Each way of a mains terminal strip needs a conductor that takes 50 A from a cable lug at one end and passes it to wires at the other, at no more than the 4.2 A/mm² allowed in those wires. It lies on a flat insulating floor between barriers 10 mm apart and 29 mm long; from its centre, M5 screws with 9.5 mm washers clamp the lugs 8 mm to either side, and a 2.9 mm tapping screw holds it in the middle. The box hangs indoors and reaches about 53 °C inside; with six ways in each, that makes 18,000 pieces a year.

At 18,000 a year a flat bar with three holes is a press job, so the link is pierced and blanked from copper strip.

It is 9.6 mm wide, which gives the 9.5 mm washers a full seat and leaves 0.2 mm to each barrier. All the current passes the 3 mm middle hole, where the section is (9.6 − 3) × 2 = 13.2 mm². That makes 50/13.2 = 3.8 A/mm². In 1.5 mm copper it would be 5.1, over the limit.

The two 5.3 mm holes clear the M5 screws, where the lugs share the current, and leave 2.15 mm of copper on either side, slightly more than the thickness, so the punch does not tear the edge. At 26 mm long, the link runs 2.35 mm past these holes and stays within the barriers. The corners are rounded to 1 mm. Tin plating keeps the surface under the lugs from oxidising, which would raise the joint's resistance and heat it.

CAD program (OpenSCAD, mm):

```openscad
// Strip link.

$fn = 96;

way_screw = 8;
way_hole = 5.3;
fixed_t = 2;
eps = 0.01;

// A flat rectangle with round corners and like holes.
module plaque(width, height, t, radius, holes = [], d = 0) {
    linear_extrude(t)
        difference() {
            offset(r = radius)
                square([width - 2 * radius, height - 2 * radius], center = true);
            for (p = holes)
                translate(p)
                    circle(d = d);
        }
}

difference() {
    plaque(9.6, 26, fixed_t, 1, [[0, -way_screw], [0, way_screw]], way_hole);
    translate([0, 0, -eps])
        cylinder(h = fixed_t + 2 * eps, d = 3);
}
```
